Behind the bulkhead of a driverless stacker, two upright walls enclose the drive; this piece ties them together at the top and holds the bolt that frees the brake of a dead truck. The walls' inner faces are 186 mm either side of the centre line, and their rear edges are 105 mm behind the bulkhead's front face, which is the datum. The bulkhead, 12 mm thick, stands on the piece's front edge and shares a mast moment of 10.4 kN·m with the rest of the chassis. The brake's lever lies on the centre line, 81 mm behind the datum and 81 mm below the piece's top, and is pressed down by an M8 bolt. Four M12 cap screws must be dropped and driven from above, 167.5 mm either side and 36 and 84 mm behind the datum. Yearly need: 200.

This is a tie with access holes, so it is one flat plate: 12 mm S355, 372 × 105 mm, laser-cut to fill the space between the walls and welded to them and to the bulkhead.

An M12 cap screw has an 18 mm head. Holes of 20 mm let each screw and its key pass, and still leave 8.5 mm of plate to the wall and 11 mm to the rear edge.

The release bolt needs a thread straight above the lever, so an M8 hole is tapped right through, 81 mm behind the datum. The 12 mm plate gives it one and a half diameters of thread, and no bracket is needed. The plate is painted with the chassis.

The model, in build123d:

```python
"""Bay roof. Ties the bay walls together behind the bulkhead. The bolt in it, screwed down, frees the brake of a dead truck.

The bulkhead's front face is at y = 190, and y grows toward the rear; z = 0 is the middle of the plate's thickness.
"""

from build123d import *

NZ = (0, 0, -1)
SIDES = (-1, 1)
DEPTH = 299
WALL_Y = 190
BAY_X = 186
BAY_T = 12
DRIVE_Y = 156
DRIVE_BOLT_X = 167.5
DRIVE_BOLT_Y = (-96, -35, 70, 118)
DRIVER_WAY_D = 20
RELEASE_Y = 115
PITCH = {3: 0.5, 4: 0.7, 5: 0.8, 6: 1, 8: 1.25, 10: 1.5, 12: 1.75}


def outline(corners):
    """A flat outline through corners (x, y), or (x, y, radius) where they are rounded."""
    with BuildSketch() as sketch:
        Polygon(*[c[:2] for c in corners], align=None)
        for x, y, radius in (c for c in corners if len(c) == 3):
            fillet(sketch.vertices().sort_by_distance((x, y, 0))[0], radius)
    face = sketch.face()
    return face if face.normal_at().Z > 0 else -face


def disc(x, y, d):
    return Face(Wire.make_circle(d / 2, Plane((x, y, 0))))


def both_sides(half):
    return half + [(-c[0], *c[1:]) for c in half[::-1]]


def tapped(m, at, along, length, through=False, pitch=None):
    """A tapped hole with that length of thread; the pilot runs on for the tap's lead."""
    p = pitch or PITCH[m]
    thread = length + 2.5 * p * through
    return {"at": at, "along": along, "d": round((m - p) * 20) / 20, "depth": thread + 2 * p + 0.3 * m, "tap": m, "tap_depth": thread, "pitch": p}


def bore(holes):
    """Cuts the holes of a table, each with the point of its drill."""
    cutters = []
    for hole in holes:
        r, depth = hole.get("ream", hole["d"]) / 2, hole["depth"]
        mouth = [(hole["tap"] / 2, 0), (hole["tap"] / 2, hole["tap_depth"]), (r, hole["tap_depth"])] if "tap" in hole else [(r, 0)]
        if "countersink" in hole:
            mouth = [(hole["countersink"] / 2, 0), (mouth[0][0], hole["countersink"] / 2 - mouth[0][0]), *mouth[1:]]
        profile = [(0, -1), (mouth[0][0], -1), *mouth, (r, depth - 0.6 * r), (0, depth)]
        cutters.append(Plane(hole["at"], z_dir=hole["along"]) * Solid.revolve(Plane.XZ * outline(profile), 360, Axis.Z))
    add(cutters, mode=Mode.SUBTRACT)


BAY_BACK = DEPTH - 4
DRIVER_WAYS = [(s * DRIVE_BOLT_X, DRIVE_Y + y) for s in SIDES for y in DRIVE_BOLT_Y]
ROOF_HOLES = [tapped(8, (0, DRIVE_Y + RELEASE_Y, BAY_T / 2), NZ, BAY_T, True)]
face = outline(both_sides([(BAY_X, WALL_Y), (BAY_X, BAY_BACK)]))
t = BAY_T
holes = ROOF_HOLES
windows = [disc(x, y, DRIVER_WAY_D) for x, y in DRIVER_WAYS if y > WALL_Y]
plane = Plane.XY

with BuildPart() as piece:
    with BuildSketch(plane):
        add(face)
        for window in windows:
            add(window, mode=Mode.SUBTRACT)
    extrude(amount=t / 2, both=True)
    if holes:
        bore(holes)

result = piece.part
```
